Design the hatch that closes a servo pocket under a foam drone's left wing, faces sun, grass and a 20 m/s airflow, and backs the servo, which the foam presses lightly against it. The datum is on the servo's lower face, straight below its shaft and in the middle of its arm, with x outboard along the elevon's hinge, which is swept back 21.5°, y aft and square to it, and z down; the air thus comes 21.5° from inboard of y: the opening runs from x −39.7 to 10.7 and y −26.7 to 15.7 with 3 mm corners, and two posts for 2.2 mm tapping screws end at z 0, at x −15.8, y 8.4 and −19.6. The shaft lies at z −5.8 along x; its 1.5 mm thick arm reaches 13 mm from it and swings 43° forward and 39° aft of straight down, and a 1.4 mm pushrod leaves aft at x 2.3, between z 1.5 and 7; 10,000 a year are needed.

The arm's tip reaches 13 − 5.8 = 7.2 mm below the opening, so a flat lid would foul it. The cover is a plate with a fairing over the arm only, injection-moulded in ASA because it lives outdoors.

- **Plate.** It is 49 × 41 mm and 1.2 mm thick with 3 mm corners, which leaves 0.4 to 1 mm of gap all round. Its inner face lies flat on the servo and on both posts.
- **Fairing.** It starts low at the front and deepens aft, so the air meets a slope there; as it comes 21.5° from inboard, it also strikes the steep inboard flank, which costs a little drag. Inside there is about 8.4 mm of depth under the shaft, 1.2 mm more than the arm needs.
- **Pushrod.** The fairing and the plate's edge above it are open at the rear, so the rod leaves straight aft, and the open end draws from the mould with the inside.
- **Screws.** Two 2.4 mm holes clear the 2.2 mm screws.

The model, in CadQuery:

```python
"""Left servo cover."""

import math
import cadquery as cq

FOAM_CORNER = 3
LINK_X = 60
SERVO_Y = -55
SERVO_L = 22.8
SERVO_AXIS = 5.8
ARM_T = 1.5
LUG_DEPTH = 9.5
TRAY_BOSS = (-3.55, 13.95)
WIRE_JOG = 2.3
COVER_X, COVER_Y, COVER_T = (LINK_X - 41, LINK_X + 8), (SERVO_Y - 26, SERVO_Y + 15), 1.2
SCREW_HOLE = 2.4


def cos(degrees):
    return math.cos(math.radians(degrees))


ARM_X = LINK_X - WIRE_JOG
SERVO_X = ARM_X - ARM_T / 2 - 2  # top of the servo's case
SERVO_MIDDLE = SERVO_Y + SERVO_AXIS - SERVO_L / 2
COVER_SCREWS = [(SERVO_X - LUG_DEPTH + TRAY_BOSS[0], SERVO_MIDDLE + way * TRAY_BOSS[1]) for way in (1, -1)]


def cover_plan():
    return cq.Sketch().rect(COVER_X[1] - COVER_X[0], COVER_Y[1] - COVER_Y[0]).vertices().fillet(FOAM_CORNER)


def blister(wall, overrun=0):
    """The fairing over the servo arm, or with a wall the room in it."""
    def section(y, half, depth):
        z = (depth - wall) * cos(80) - (0 if wall else 0.5)
        arc = cq.Edge.makeEllipse(
            depth - wall, half - wall,
            pnt=cq.Vector(ARM_X, y, z), dir=cq.Vector(0, 1, 0), xdir=cq.Vector(0, 0, -1),
            angle1=-80, angle2=80,
        )
        return cq.Wire.assembleEdges([arc, cq.Edge.makeLine(arc.endPoint(), arc.startPoint())])
    rows = [(COVER_Y[0] + 2 + wall, 4.9, 3), (SERVO_Y - 10, 6.6, 11), (COVER_Y[1] - 1 + overrun, 7.2, 12)]
    return cq.Workplane(obj=cq.Solid.makeLoft([section(*row) for row in rows], True))


def blister_room():
    return blister(COVER_T, 2).translate((0, 0, 0.01))


def cover_blank():
    return (
        cq.Workplane("XY", origin=(sum(COVER_X) / 2, sum(COVER_Y) / 2, 0))
        .workplane(invert=True)
        .placeSketch(cover_plan())
        .extrude(COVER_T, taper=2)
        .union(blister(0))
        .copyWorkplane(cq.Workplane("XY"))
        .pushPoints(COVER_SCREWS)
        .hole(SCREW_HOLE)
    )


def make_left_servo_cover():
    """Its inner face at z = 0 lies on the servo and both posts. The brief's datum is at x = 57.7, y = -55, z = 0 here, and z runs up."""
    return cover_blank().cut(blister_room())


result = make_left_servo_cover()
```
